Half of a greased gear case in a toy robot's torso, on the side toward the arm. Places are (back, up) from the shoulder axis on the left; on the right the case is turned half round; "out" is from the parting plane.

1. Other half: outline from -20.4 to 17.5 back and from 14.6 down to -44.5, then ±11.9 down to -57.1. It has holes right through, 9.2 deep and tapering from 3.24 mm near the parting plane to 3.05 mm at the far end, at (-16.2, -40.3) and (13.3, -30), and 2.4 mm through holes at (11.5, -22.5), (-16.7, 0.5) and (-16.7, -33.3).
2. Gear pins, 2 mm, end 12 out at (-10.9, -21.8) and (-10.9, -11.8). Their gears reach 3.9 and 8.7 out. Load: 35 N at most.
3. Upright motor at 0 back, from -30.3 down to -55.3, its flat 7.5 out; nose 6 mm, tail 10 mm.
4. A 20 mm clutch passes out on the shoulder axis.
5. A switch sits 11.2 out, on 2.6 x 5 mm posts at (-1.7, -17.3) and (6.7, -17.3).
6. Torso ribs, 1 mm thick and centred 5 mm out, place the case sideways.
7. 200,000 a year.

Everything here hangs on the gear pins standing true, so one ABS moulding carries their seats, the motor's seats and the dowels that line up both halves.

The tray is 11.2 mm deep with a 1.6 mm floor and 1.5 mm side walls. The pins end beyond that, so small bosses on the outside close over them. The seats stop 0.2 mm short of the gears. Even if one seat took all 35 N, 2 mm x 2.6 mm of bearing would see 7 MPa.

Two 3 mm dowels reach 9 mm past the parting plane and find the other half before the pins reach their seats. Three bosses take thread-forming screws from the far side.

Two ribs stop 0.1 mm off the motor's flat, and half-round seats hold nose and tail. The clutch passes through a 20.8 mm hole. The switch's posts go into 2.7 mm holes, with room for adhesive. A lug on each side of the motor lies against a torso rib with 0.15 mm to spare.

The part in build123d (millimetres):

```python
"""Arm case outer."""

import math
from build123d import *

SIDES = (1, -1)
CASE_WALL = 1.6
RIB = 1.4
RIB_DRAFT = 0.6
CASE_CORNER_R = CASE_WALL / 2
FIN = 1
FAR = 70  # past the outside of any shell
PILOT_D = 2.1
PILOT_DEPTH = 16
SMALL_BOSS_D = 4.6
SMALL_PILOT_D = 1.75
GEAR_PIN_D = 2
SLIP = 0.04
SADDLE_X = 5
MODULE = 0.5
BIG_MODULE = 0.8
PINION_TEETH = 10
WHEEL_TEETH = 30
SHIFT = 0.3
CENTRES, BIG_CENTRES = (m * (PINION_TEETH + WHEEL_TEETH) / 2 for m in (MODULE, BIG_MODULE))
WHEEL_FACE = 2.2
PINION_FACE = 2.8
LAYER = 2.6
WORM_PITCH_D, WORM_L, WORM_START = 7, 9, 4
WORM_CENTRES = WORM_PITCH_D / 2 + MODULE * (WHEEL_TEETH / 2 - SHIFT)
MOTOR_FLATS = 15
MOTOR_L = 25
CASE_EDGE_R = 1.4  # outside a gear case; it leaves the heads of its screws on the flat
DOWEL_D = 3
SEAT_LEAD = 0.3
INNER_W = -9.2
OUTER_W = 11.2
SECOND_AT = (-WORM_CENTRES, -math.sqrt(BIG_CENTRES ** 2 - WORM_CENTRES ** 2))
FIRST_AT = (-WORM_CENTRES, SECOND_AT[1] - CENTRES)
ARM_MOTOR_V = FIRST_AT[1] - WORM_START - WORM_L / 2
ARM_CASE_U, MOTOR_BAY, ARM_CASE_STEP = (-20.4, 14.6, 17.5), 11.9, -44.5
ARM_CASE_END = ARM_MOTOR_V - MOTOR_L - 0.2 - CASE_WALL
ARM_CASE = [(ARM_CASE_U[1], 14.6, 13), (-12, 14.6, 10), (ARM_CASE_U[0], 5, 5), (ARM_CASE_U[0], ARM_CASE_STEP, 2.5), (-MOTOR_BAY, ARM_CASE_STEP, 0.2),
            (-MOTOR_BAY, ARM_CASE_END, 2.5), (MOTOR_BAY, ARM_CASE_END, 2.5), (MOTOR_BAY, ARM_CASE_STEP, 0.2), (ARM_CASE_U[2], ARM_CASE_STEP, 2.5), (ARM_CASE_U[2], -26, 4), (ARM_CASE_U[1], -21, 4)]
ARM_CASE_SCREWS, ARM_DOWELS = [(11.5, -22.5), (-16.7, 0.5), (-16.7, -33.3)], [(-16.2, -40.3), (13.3, -30)]
ARM_PIN = (-8, 20)
OUTPUT_FACE = 4
CLUTCH_D = 20
HOME_U = 2.5
HOME_POST = (2.6, 5)
HOME_POST_PITCH = 8.3
HOME_PRESSED = 5.6
CAM_R = 11.7
HOME_SEAT = HOME_POST[0] + 0.1  # the posts locate the switch and are bonded in with epoxy
HOME_V = -CAM_R - HOME_PRESSED
HOME_POSTS = [(HOME_U + s * HOME_POST_PITCH / 2, HOME_V) for s in SIDES]


def slope(degrees):
    return math.tan(math.radians(degrees))


def rectangle(u0, u1, v0, v1, r=0):
    return [(u0, v0, r), (u1, v0, r), (u1, v1, r), (u0, v1, r)]


def outline(corners, inset=0.0):
    """A closed wire through corners (u, v) or (u, v, radius), moved inward by inset."""
    points = [Vector(c[0], c[1]) for c in corners]
    if sum(a.cross(b).Z for a, b in zip(points, points[1:] + points[:1])) < 0:
        return outline(corners[::-1], inset)
    bends = []
    for k, corner in enumerate(corners):
        p = points[k]
        a, b = (points[k - 1] - p).normalized(), (points[(k + 1) % len(points)] - p).normalized()
        half, middle = math.acos(a.dot(b)) / 2, (a + b).normalized()
        convex = 1 if b.cross(a).Z > 0 else -1
        p += middle * (convex * inset / math.sin(half))
        r = max(corner[2] - convex * inset, 0.2) if len(corner) > 2 and corner[2] else 0
        bends.append((p + a * (r / math.tan(half)), p + middle * (r / math.sin(half) - r), p + b * (r / math.tan(half)), r))
    edges = []
    for (start, middle, end, r), after in zip(bends, bends[1:] + bends[:1]):
        edges += [Edge.make_three_point_arc(start, middle, end)] if r else []
        edges.append(Edge.make_line(end, after[0]))
    return Wire(edges)


def prism(corners, w0, w1, draft=0.0, inset=0.0, edge=0.0, at=Plane.XY):
    """The outline at w0, run to w1. It narrows by draft on the way, and its far edge has the radius edge."""
    wide, narrow = (w0, w1) if draft >= 0 else (w1, w0)
    base, rise = Face(outline(corners, inset + abs(w1 - w0) * slope(min(draft, 0)))), (0, 0, abs(w1 - w0))
    solid = Solid.extrude_taper(base, rise, abs(draft)) if draft else Solid.extrude(base, rise)
    solid = (solid if narrow > wide else solid.mirror(Plane.XY)).moved(Pos(Z=wide))
    if edge:
        solid = solid.fillet(edge, solid.edges().filter_by_position(Axis.Z, w1 - 0.001, w1 + 0.001))
    return solid.moved(at.location)


def rib(u0, u1, v0, v1, tip, root, at=Plane.XY):
    """A rib with these sizes at its tip, thicker toward its root."""
    return prism(rectangle(u0, u1, v0, v1), tip, root, -RIB_DRAFT, at=at)


def peg(u, v, d, tip, root, at=Plane.XY, draft=RIB_DRAFT):
    """A round post, or the hole that one leaves, d across at its tip and wider toward its root."""
    base, length = Plane((u, v, tip), x_dir=(0.6, 0.8, 0), z_dir=(0, 0, root - tip)), abs(root - tip)
    solid = Solid.make_cone(d / 2, d / 2 + length * slope(draft), length, base) if draft else Solid.make_cylinder(d / 2, length, base)
    return solid.moved(at.location)


def rod(u, v, d, w0, w1, at=Plane.XY):
    return peg(u, v, d, w0, w1, at, 0)


def bore(u, v, d, mouth, end, at=Plane.XY, lead=0.3, land=3.0):
    """A hole with a lead-in at its mouth. It has its size over the length land at its end."""
    way, sloped = math.copysign(1, end - mouth), max(abs(end - mouth) - land, 0)
    r = d / 2 + sloped * slope(RIB_DRAFT)
    step = [(d / 2, end - way * land)] if land and sloped > 2 * lead else []
    return turned([(0, mouth - way), (r + lead, mouth - way), (r + lead, mouth), (r, mouth + way * lead), *step, (d / 2, end), (0, end)]).moved(at.location * Pos(u, v))


def spigot(u, v, d, tip, root, at=Plane.XY, lead=0.5):
    """A round post with a lead-in at its tip."""
    way = math.copysign(1, root - tip)
    return turned([(0, tip), (d / 2 - lead, tip), (d / 2, tip + way * lead), (d / 2 + abs(root - tip) * slope(RIB_DRAFT), root), (0, root)]).moved(at.location * Pos(u, v))


def pilot(u, v, mouth, end, at=Plane.XY, d=PILOT_D):
    """The hole for a thread-forming screw, d across at its mouth."""
    return bore(u, v, d - 2 * abs(end - mouth) * slope(RIB_DRAFT), mouth, end, at, d / 10, 0)


def turned(corners, inset=0.0):
    """The outline (r, z) turned about Z."""
    return Solid.revolve(Face(outline(corners, inset)).moved(Plane.XZ.location), 360, Axis.Z).rotate(Axis.Z, 53)


def small_bosses(places, tip, root, at=Plane.XY):
    return [peg(u, v, SMALL_BOSS_D, tip, root, at).cut(pilot(u, v, tip, tip + math.copysign(min(abs(root - tip), PILOT_DEPTH), root - tip), at, SMALL_PILOT_D)) for u, v in places]


def hollow(room, features):
    """A room less the bosses and ribs that stand in it."""
    return Compound(room.cut(*features).solids())


def case_half(corners, top, edge=CASE_EDGE_R):
    """An open tray from the parting plane to top: its outside, whose far edge has the radius edge, and its room."""
    way = math.copysign(1, top)
    return prism(corners, 0, top, RIB_DRAFT, edge=edge), prism(corners, -way, top - way * CASE_WALL, RIB_DRAFT, CASE_WALL - 0.1, CASE_CORNER_R)


def pin_seat(u, v, tip, root):
    return peg(u, v, 4, tip, root)


def pin_hole(u, v, tip, end):
    """With its lead-in at the tip of its seat."""
    return bore(u, v, GEAR_PIN_D + SLIP, tip, end, lead=SEAT_LEAD)


def arm_motor_seats():
    """The half-round seats of the motor's nose and tail."""
    return [rod(0, 0, 6.1, -ARM_MOTOR_V - 3, -ARM_MOTOR_V, Plane.XZ), rod(0, 0, 10.2, -ARM_CASE_END - 2, FAR, Plane.XZ)]


def arm_motor_wall(root):
    return rib(-6, MOTOR_BAY, ARM_MOTOR_V + 0.1, ARM_MOTOR_V + 0.1 + RIB, 0, root)


def cradle_lugs(side):
    """They lie between the torso's cradles, and place the drive along its axis."""
    v = ARM_CASE_STEP - 6
    return [rib(s * (MOTOR_BAY - 0.5), s * (MOTOR_BAY + 3), v, v + RIB, side * (SADDLE_X - FIN / 2 - 0.15), 0) for s in SIDES]


outside, room = case_half(ARM_CASE, OUTER_W)
tips = [(*FIRST_AT, WHEEL_FACE / 2 + PINION_FACE + 0.2), (*SECOND_AT, LAYER + WHEEL_FACE / 2 + OUTPUT_FACE + 1.2)]
pads = [rib(-5, 5, v, v + RIB, MOTOR_FLATS / 2 + 0.1, OUTER_W) for v in (ARM_MOTOR_V - 6, ARM_MOTOR_V - 20)]
pin_end, post_end = ARM_PIN[0] + ARM_PIN[1] + 0.1, OUTER_W - HOME_POST[1] - 0.2
inside = [*(pin_seat(*tip, OUTER_W) for tip in tips), *pads, *small_bosses(ARM_CASE_SCREWS, 0, OUTER_W), arm_motor_wall(OUTER_W), *(peg(*at, 5, post_end - 1, OUTER_W) for at in HOME_POSTS)]
with BuildPart() as case:
    add([outside, *cradle_lugs(1), *(peg(*at, 4.4, pin_end + 1.1, OUTER_W) for at in (FIRST_AT, SECOND_AT))])
    add(hollow(room, inside), mode=Mode.SUBTRACT)
    add([spigot(u, v, DOWEL_D, INNER_W + 0.2, OUTER_W - 1) for u, v in ARM_DOWELS])
    add([pin_hole(*tip, pin_end) for tip in tips], mode=Mode.SUBTRACT)
    add([bore(0, 0, CLUTCH_D + 0.8, OUTER_W, 8), *(bore(*at, HOME_SEAT, OUTER_W, post_end, land=FAR) for at in HOME_POSTS), *arm_motor_seats()], mode=Mode.SUBTRACT)

result = case.part
```
